Under the robot's programme knob sits a small circuit board with a rotary switch and charge lamps. Design the housing over it, watertight at 2.5 m, with the lamps visible round the knob.

Datum: knob axis, and the upper face of the base plate that closes the housing from below. The base has a 42 mm plug with a 2 mm thick O-ring centred 1.4 mm up, and 3.5 mm screws come up through it 30 mm left and right. The board is 41 mm across, its upper face at 13 mm, with 2.9 mm screws from below at 16.5 mm left and right. The switch on it is 9 mm tall with an M8 neck that seals and clamps to your part.

Above, the knob is 37 mm across with its lower edge at 27 mm, in a 43.2 mm hole of the outer shell. Two water-sensing M4 studs, also 30 mm left and right, screw into metal inserts whose lead tags sit at 26.5 mm. Sun and pool water; 20,000 a year.

If the housing itself is clear, it needs no lamp windows and no extra seals. It is injection moulded in polycarbonate, and a ring 2 mm thick rises from its roof through the gap round the knob, carrying the lamps' light up to the surface.

The body is 50 mm across. At the bottom a 45 mm bore squeezes the O-ring by a quarter against the 42 mm plug. The roof's underside is at 22 mm, exactly the switch's height above the board, and is 2.5 mm thick, with an 8.2 mm hole for the neck. At 2.5 m the water presses on it with only about 35 N.

Two bosses hang from the roof and hold the board at 13 mm. Outside the sealed room, two pillars stand at 30 mm left and right, tied to the body by ribs. Each takes the stud's insert from above and the base screw from below, in separate blind holes, so neither opens a path for water.

CAD program (OpenSCAD, mm):

```openscad
/*
Control pod. Clear: the charge lamps shine through the ring that stands round the knob.

The knob's axis is z, counted from the floor under the robot: the base plate's upper face lies at z = 200.
*/

$fn = 96;
eps = 0.01;

DRAFT = 0.6;
STUD_X = 30;
STUD_Z = 230;
PILOT_D = 2.9;
BOARD_T = 1.6;
POD_D = 50;
POD_Z = [200, 224.5];
POD_BOARD_Z = 211.4;

POD_BOARD_SCREWS = [[-16.5, 0], [16.5, 0]];
TAG_T = 0.5;
TAG_Z = STUD_Z - 3 - TAG_T;  // the two studs are the electrodes that sense the water

r = POD_D / 2;
low = POD_Z[0];
top = POD_Z[1];

// A drafted boss: d across at its free end, from where it runs back along +z.
module post(d, length, draft = 1) {
    cylinder(r1 = d / 2, r2 = d / 2 + length * tan(draft), h = length);
}

// A cored hole for a thread-forming screw, from its mouth.
module pilot(depth, d = PILOT_D) {
    translate([0, 0, -eps])
        post(d + 2 * eps * tan(DRAFT), depth + eps, -DRAFT);
}

// A rectangular prism that narrows toward its upper end.
module drafted(x, y, height, draft = 1) {
    size = [x[1] - x[0], y[1] - y[0]];
    less = height * tan(draft);
    translate([(x[0] + x[1]) / 2, (y[0] + y[1]) / 2, 0])
        linear_extrude(height = height, scale = [1 - 2 * less / size[0], 1 - 2 * less / size[1]])
            square(size, center = true);
}

// Features of the right side, and their mirror images.
module paired() {
    children();
    mirror([1, 0, 0]) children();
}

module shell() {
    rotate_extrude($fn = 192)
        polygon([
            [4.1, top], [19.2, top], [19.4, 232.4], [21.2, 232.4], [21.4, top],
            [r - 1.5, top], [r - 0.4, top - 1.5], [r, low], [r - 2, low],
            [r - 2.5, low + 0.5], [r - 2.5, low + 2.9], [r - 3.8, low + 2.9],
            [r - 4.05, top - 2.5], [4.1, top - 2.5]
        ]);
}

difference() {
    union() {
        shell();
        paired() {
            translate([STUD_X, 0, TAG_Z])
                rotate([180, 0, 0])
                    post(9.2, TAG_Z - low, 0.6);
            translate([0, 0, low])
                drafted([r - 1.8, STUD_X], [-1.5, 1.5], top - 2 - low, 0.6);
        }
        for (p = POD_BOARD_SCREWS)
            translate([p[0], p[1], POD_BOARD_Z + BOARD_T])
                post(6, top - POD_BOARD_Z - BOARD_T - 1);
    }
    for (p = POD_BOARD_SCREWS)
        translate([p[0], p[1], POD_BOARD_Z + BOARD_T])
            pilot(9, 2.4);
    paired() {
        translate([STUD_X, 0, TAG_Z])
            rotate([180, 0, 0])
                pilot(8, 5.05);
        translate([STUD_X, 0, low])
            pilot(17);
    }
}
```
